- The hollow upper body of a waitress figure. It carries a head, a screen and trim, about 2.5 kg; the tray's load bypasses it.
- Datum: the figure's axis at the top of the skirt; y is toward the back.
- Skirt: 296 wide; collar 148 across, 12 high. Twelve M5 screws from below at (±31, 94), (±90, 77), (±129, 27), (±126, −41), (±88, −91), (±29, −110).
- Head: neck 156 across, 318 up; four M5 on an 88 square, from inside.
- Shoulder bar, 25 square, passes sideways on the axis, 200 up. Allow 10 mm all round for alignment. Its two M8 screws are driven from behind, 38 to each side.
- Back: screen case 176 x 112, four M4 on 160 x 96, centred 155 up; 22 mm stop button and 19 mm switch, 45 to each side, 70 up. Cable plugs behind the screen must be reachable.
- 200 a year.

This is a closed, curved shape with inward flanges at both ends. Rotational moulding makes it in one piece, with cheap tools for 200 a year. Nylon, nominally 3 mm thick, is enough for a shell that bears only 2.5 kg.

The back is moulded with a flat 118 mm behind the axis, so that screen and buttons seat squarely. A hole of 89 mm behind the screen passes a hand's fingers to the plugs. Two 20 mm holes admit the key and heads of the bar's screws.

The side holes are 64 mm. The bar measures 35 mm across its corners, so 14 mm stays free all round for alignment.

The waist opening is 152 mm and drops over the skirt's collar with 2 mm of play. Its screws enter rivet nuts close to the wall, where a push on the head passes straight down. At the neck, seats cut to 2.2 mm take steel sleeves, because nylon would creep under the screws' preload.

The model, in build123d:

```python
"""Torso. Z is counted from the floor: the top of the skirt, from which the brief measures, is at 690."""

import functools
import math
from build123d import *

SIDES = (1, -1)  # left, right
WALL = 3
EDGE_R = 6  # where the wall turns in to a flange
RIVET_NUTS = {4: (6, 9, 1, 13, 4.5, 5), 5: (7, 10, 1, 14, 5.5, 5), 6: (9, 13, 1.5, 18, 7.5, 6)}
LIMITERS, SEAT_PLAY = {5: (8, 12, 1, 2.2), 6: (9, 14, 1.5, 3)}, 0.5
WAIST_FLANGE = (130, [(31, 94), (90, 77), (129, 27), (126, -41), (88, -91), (29, -110)], 5)
NECK_FLANGE = (40, [(44, 44), (44, -44)], 5)
WAIST_Z = 690
NECK_Z = 1008
NECK_R = 78
FLANGE_GAP = RIVET_NUTS[5][2]  # each shell stands on the heads of its rivet nuts
COLLAR_H = 12
COLLAR_W = 9
COLLAR_PLAY = 2
WAIST = (148, 128, 112, 2.4, 0)
NECK = (NECK_R, NECK_R, NECK_R, 2, 0)
TORSO_ROWS = [(690, *WAIST), (702, 148, 128, 114, 2.4, 0), (718, 148, 128, 120, 2.4, 0), (742, 150, 131, 128, 2.5, 0),
              (772, 157, 139, 131, 2.6, 14), (802, 165, 146, 132, 2.7, 42), (832, 169, 146, 132, 2.8, 54), (864, 169, 139, 132, 2.8, 37),
              (898, 168, 123, 131, 2.7, 14), (928, 160, 104, 114, 2.5, 2), (951, 128, 88, 94, 2.2, 0), (964, 85, 79, 80, 2, 0),
              (982, *NECK), (998, *NECK), (1012, *NECK)]
BUST_X, BUST_SPREAD = 72, 66
BACK_FLAT = 118  # the flat that takes the screen and the buttons
SCREEN_Z = 845
SCREEN_HOLES = (160, 96)
BUTTON_X, BUTTON_Z, STOP_HOLE, POWER_HOLE = 45, 760, 22.3, 19.2  # 22 and 19 mm panel switches
HAND_HOLE = 89
BAR_Z = 890
BAR_BOLT_X = 38
BAR_HOLE = 64
ACCESS_HOLE = 20
LOW = (Align.CENTER, Align.CENTER, Align.MIN)


def steps(first, last, count):
    return [first + (last - first) * k / count for k in range(count + 1)]


def between(rows, s):
    """The sizes at s, from 0 at the first row to 1 at the last, on a smooth curve that follows the rows and runs on straight."""
    spans = len(rows) - 1
    k = math.floor(s * spans)
    t = s * spans - k

    def row(i):
        end = min(max(i, 0), spans - 1)
        return [a + (b - a) * (i - end) for a, b in zip(rows[end], rows[end + 1])]

    weights = ((1 - t) ** 3, 3 * t ** 3 - 6 * t * t + 4, -3 * t ** 3 + 3 * t * t + 3 * t + 1, t ** 3)
    return [sum(w * v for w, v in zip(weights, column)) / 6 for column in zip(*map(row, range(k - 1, k + 3)))]


def trunk_point(rows, s, t):
    """Outside of the skirt or torso. s: up the rows; t: round from +X."""
    z, half, front, back, n, bust = between(rows, s)
    depth = back if math.sin(t) > 0 else front
    r = (abs(math.cos(t) / half) ** n + abs(math.sin(t) / depth) ** n) ** (-1 / n)
    x, y = r * math.cos(t), r * math.sin(t)
    if y < 0:
        y -= bust * (y / depth) ** 2 * sum(math.exp(-((x - side * BUST_X) / BUST_SPREAD) ** 2) for side in SIDES)
    return Vector(x, y, z)


torso_point = functools.partial(trunk_point, TORSO_ROWS)


def lifted(point, s, t, lift):
    """So far outside the surface, along its normal."""
    h = 1e-4
    return point(s, t) + (point(s, t + h) - point(s, t - h)).cross(point(s + h, t) - point(s - h, t)).normalized() * lift


def spread(point, count, first, last):
    """Places for sections at even steps along the surface: a loft through uneven ones bulges."""
    fine, run = steps(first, last, 150), [0]
    lines = [[point(s, t) for t in steps(-math.pi / 2, math.pi / 2, 8)] for s in fine]
    for a, b in zip(lines, lines[1:]):
        run.append(run[-1] + sum((q - p).length for p, q in zip(a, b)))
    out = []
    for goal in steps(0, run[-1], count):
        k = min(sum(r <= goal for r in run), len(run) - 1)
        out.append(fine[k - 1] + (fine[k] - fine[k - 1]) * (goal - run[k - 1]) / (run[k] - run[k - 1]))
    return out


def ring(spot, count):
    """A closed section through spot(t): four curves of count spans each."""
    h, quarters = 1e-3, [steps(k * math.pi / 4, (k + 2) * math.pi / 4, count) for k in (1, 3, 5, 7)]
    return Wire([Edge.make_spline([spot(t) for t in turns], [(spot(t + h) - spot(t - h)) / (2 * h) for t in (turns[0], turns[-1])],
                                  parameters=turns, scale=False) for turns in quarters])


def lofted(point, ends, sections, count, inside):
    """A body so far inside the surface, between two ends of (plane, radius): it rounds over into a flat face on each."""
    def place(plane, radius):
        low, high = 0, 1
        for _ in range(40):
            s = (low + high) / 2
            low, high = (s, high) if (plane.to_local_coords(point(s, 0)).Z > -radius) == (plane is ends[0][0]) else (low, s)
        return s

    def rounding(plane, s, share, t):
        on, out = point(s, t), lifted(point, s, t, 1) - point(s, t)
        radius = -plane.to_local_coords(on).Z / (1 - out.dot(plane.z_dir))
        angle = math.acos(out.dot(plane.z_dir))
        way = (out * math.sin(angle * (1 - share)) + plane.z_dir * math.sin(angle * share)) / math.sin(angle)
        return on - out * radius + way * (radius - inside)

    places = spread(point, sections, *(place(*end) for end in ends))
    faces = Shell.make_loft([ring(functools.partial(lifted, point, s, lift=-inside), count) for s in places]).faces()
    for (plane, _), s in zip(ends, (places[0], places[-1])):
        rings = [ring(functools.partial(rounding, plane, s, share), count) for share in steps(0, 1, 4)]
        faces += [*Shell.make_loft(rings).faces(), Face(rings[-1])]
    return Solid(Shell(faces))


def grid(w, l, x=0, y=0):
    """The four corners of a hole pattern."""
    return [(x + i * w / 2, y + j * l / 2) for i in SIDES for j in SIDES]


def both_sides(spots):
    return [(side * x, *rest) for side in SIDES for x, *rest in spots]


def flange_screws(flange):
    return both_sides(flange[1])


def lower_opening(flange, z, collar=True):
    """The opening of a flange that faces up, as (plane, diameter)."""
    return Plane.XY.offset(z + COLLAR_H * collar), flange[0]


def upper_flange(flange, z, collar=True):
    """The opening and the rivet nuts' holes of the flange that stands on it."""
    opening, _, size = flange
    holes = [(0, 0, opening + 2 * (COLLAR_W + COLLAR_PLAY) * collar), *[(*at, RIVET_NUTS[size][0]) for at in flange_screws(flange)]]
    return [(Plane((x, y, z), (1, 0, 0), (0, 0, -1)), d) for x, y, d in holes]


def limiter_seats(flange, z):
    """The floors of the seats under a flange whose top is at z."""
    return [Plane((x, y, z - LIMITERS[flange[2]][3]), (1, 0, 0), (0, 0, -1)) for x, y in flange_screws(flange)]


def limiter_holes(flange, z):
    """Cutters for those seats and their holes."""
    sleeve, d, _, _ = LIMITERS[flange[2]]
    return [cutter for floor in limiter_seats(flange, z) for cutter in (*drills([(floor, sleeve)]), Solid.make_cylinder((d + SEAT_PLAY) / 2, WALL, floor))]


def drill_reach(d):
    """How far a hole's cutter begins above its plane, and how far it goes: a large one meets more of a curved wall."""
    return (8, 20) if d < 50 else (12, 30)


def drills(holes):
    """Cutters for holes of (plane, diameter) through a shell."""
    return [Solid.make_cylinder(d / 2, depth, plane.offset(above - depth)) for plane, d in holes for above, depth in [drill_reach(d)]]


def on_plane(plane, spots):
    return [plane.shift_origin(plane.from_local_coords(at)) for at in spots]


def back_flat(x, z):
    return Plane((x, BACK_FLAT, z), (-1, 0, 0), (0, 1, 0))


SCREEN, STOP, POWER = back_flat(0, SCREEN_Z), back_flat(BUTTON_X, BUTTON_Z), back_flat(-BUTTON_X, BUTTON_Z)
SCREEN_NUTS = on_plane(SCREEN, grid(*SCREEN_HOLES))
TORSO_HOLES = [*upper_flange(WAIST_FLANGE, WAIST_Z + FLANGE_GAP), lower_opening(NECK_FLANGE, NECK_Z, collar=False),
               (SCREEN, HAND_HOLE), (STOP, STOP_HOLE), (POWER, POWER_HOLE), *[(plane, RIVET_NUTS[4][0]) for plane in SCREEN_NUTS],
               *[(back_flat(side * BAR_BOLT_X, BAR_Z), ACCESS_HOLE) for side in SIDES],
               *[(Plane((side * 165, 0, BAR_Z), z_dir=(side, 0, 0)), BAR_HOLE) for side in SIDES]]


@functools.cache
def torso_body(inside):
    with BuildPart() as body:
        add(lofted(torso_point, [(Plane((0, 0, WAIST_Z + FLANGE_GAP), z_dir=(0, 0, -1)), EDGE_R), (Plane.XY.offset(NECK_Z), EDGE_R)], 40, 16, inside))
        with Locations(SCREEN.offset(-inside)):
            Box(400, 400, 50, align=LOW, mode=Mode.SUBTRACT)
    return body.part


with BuildPart() as torso:
    add(torso_body(0))
    add(torso_body(WALL), mode=Mode.SUBTRACT)
    add(drills(TORSO_HOLES), mode=Mode.SUBTRACT)
    add(limiter_holes(NECK_FLANGE, NECK_Z), mode=Mode.SUBTRACT)

result = torso.part
```
